Needed 60,000 times a year: the fixed half of the main valve in a compressed air regulator, against which a rubber-faced poppet closes with 34 N. It fits from below into a 19 mm bore, 5 mm deep, sealed there by an O-ring of 16.5 x 1.5 mm; below the bore's mouth, taken as zero, the room widens to 23 mm, and a retaining sleeve of 20 mm bore begins at -1.8 mm. The flat rubber, 8 to 15.5 mm across, closes at -2.8 mm with 0.2 mm of bite and opens 2.5 mm downward, a 4 mm pin runs up the middle, and the closing line should nearly match the poppet's 12.2 mm balancing bore, since up to 16 bar of wet air stands below and as little as none above, at -10 to 60 °C.

Tightness depends on a narrow, true lip, so the seat is turned from C360 brass, which cuts cleanly and stands wet air. Lip, flange and spigot come from one chucking and run true to each other.

The lip is 0.4 mm wide around a 12 mm bore. The poppet's 34 N then presses with 34/15.6 = 2.2 MPa, enough to bite into rubber. Its middle line, 12.4 mm across, encloses only 4 mm² more than the 12.2 mm balancing bore, so supply pressure hardly moves the poppet. A slope behind the lip stiffens it.

Around the 4 mm pin the bore leaves 100 mm², more than the valve's π × 12 × 2.3 = 87 mm².

The 22.5 mm flange stops against the body. At 16 bar the air itself holds it there, with 1.6 × 163 mm² = 260 N. Without pressure, the sleeve below lets it drop only 0.3 mm. The spigot's groove squeezes the O-ring to 1.2 mm.

CAD program (FreeCAD, mm):

```python
"""Valve seat. Origin: the shoulder, against which the inlet pressure holds it."""

import FreeCAD as App
import Part
from FreeCAD import Vector

SEAT_D = 19
LEAD_IN = 0.5
ORIFICE_D = 12
SEAT_H = 4.2
SEAT_FLANGE_D = 22.5
SEAT_FLANGE_T = 1.5
LIP_H = 1.5
LIP_W = 0.4
SEAT_SPIGOT_D = 18.9
SEAT_RING_AT = 2
SMALL_GLAND, SMALL_GROOVE_W = 1.2, 2  # for O-rings of 1.5 cord


def section(*corners):
    """A closed outline from corners (radius, height)."""
    points = [Vector(x, 0, z) for x, z in corners]
    return Part.Face(Part.makePolygon(points + points[:1]))


def ring_groove(above, root, below, level, width=SMALL_GROOVE_W):
    """Corners of an O-ring's groove, from top to bottom, between lands of two radii."""
    return [(above, level + width / 2), (root, level + width / 2), (root, level - width / 2), (below, level - width / 2)]


r, spigot, lip = ORIFICE_D / 2, SEAT_SPIGOT_D / 2, -SEAT_FLANGE_T - LIP_H
seat = section((r, SEAT_H), (spigot - LEAD_IN, SEAT_H), (spigot, SEAT_H - LEAD_IN), *ring_groove(spigot, SEAT_D / 2 - SMALL_GLAND, spigot, SEAT_RING_AT),
               (spigot, 0), (SEAT_FLANGE_D / 2, 0), (SEAT_FLANGE_D / 2, -SEAT_FLANGE_T), (r + LIP_W + LIP_H, -SEAT_FLANGE_T), (r + LIP_W, lip), (r, lip)).revolve(Vector(0, 0, 0), Vector(0, 0, 1), 360)

result = seat
Part.show(result)
```
